When a hinged fixture is unlatched, this sprung part must pop it open by about 9°, far enough for a finger to get under it. Heights are from the underside of the 8 mm aluminium stage that carries the part: a 4.1 mm hole runs up to 3 and widens there to 6.8 for a spring of 6.2 mm outside and 4.8 inside diameter, which needs at least 12 mm of length when the fixture is shut. The shut fixture's flat acetal underside lies at 17, and its hinge axis is 22 mm from the hole's centre and at height 20. A recess 6.5 deep in that underside starts 20 mm from the hinge axis and runs away from it, over the hole's centre. The spring pushes with about 10 N. Wiped with ethanol; 150 a year.

The part is a headed pin with a stop below the stage. Its 7 mm head is 1.5 thick, covers the 6.2 mm spring and leaves it 12.5 mm. On the hinge side it reaches 1.5 mm past the edge of the recess and bears on the flat there; the bare 4 mm shank would enter the recess. The 4 mm shank slides in the 4.1 mm hole and keeps the spring straight.

The stroke follows from the angle. The head's edge touches the fixture 22 - 3.5 = 18.5 mm from the hinge, so a rise of 3 mm opens it by asin(3 / 18.5) = 9°. A groove 3.2 mm across therefore holds a clip whose upper face lies 3 mm below the stage when the fixture is shut. The clip also lets the pin go in from above with its spring. Stainless 303 is turned, grooved and parted off in one chucking, then tumbled, which smooths the head that rubs on acetal.

The part in OpenSCAD (millimetres):

```openscad
// Lifter pin.

$fn = 96;

LIFTER_SPRING = [3, 15.5];
LIFTER_STROKE = 3;
FIXTURE_LOW = 17;

// Revolves [diameter, z] points about z.
module turned(profile) {
    rotate_extrude()
        polygon([for (p = profile) [p[0] / 2, p[1]]]);
}

// The profile, downward, of the groove for a DIN 6799 clip that lies at z on a 4 mm pin.
function clip_groove(z) = [[4, z + 0.65], [3.2, z + 0.65], [3.2, z], [4, z]];

clip = -LIFTER_STROKE - 0.6;
head = LIFTER_SPRING[1];

turned(concat(
    [[0, FIXTURE_LOW], [7, FIXTURE_LOW], [7, head], [4, head]],
    clip_groove(clip),
    [[4, clip - 1.5], [0, clip - 1.5]]
));
```
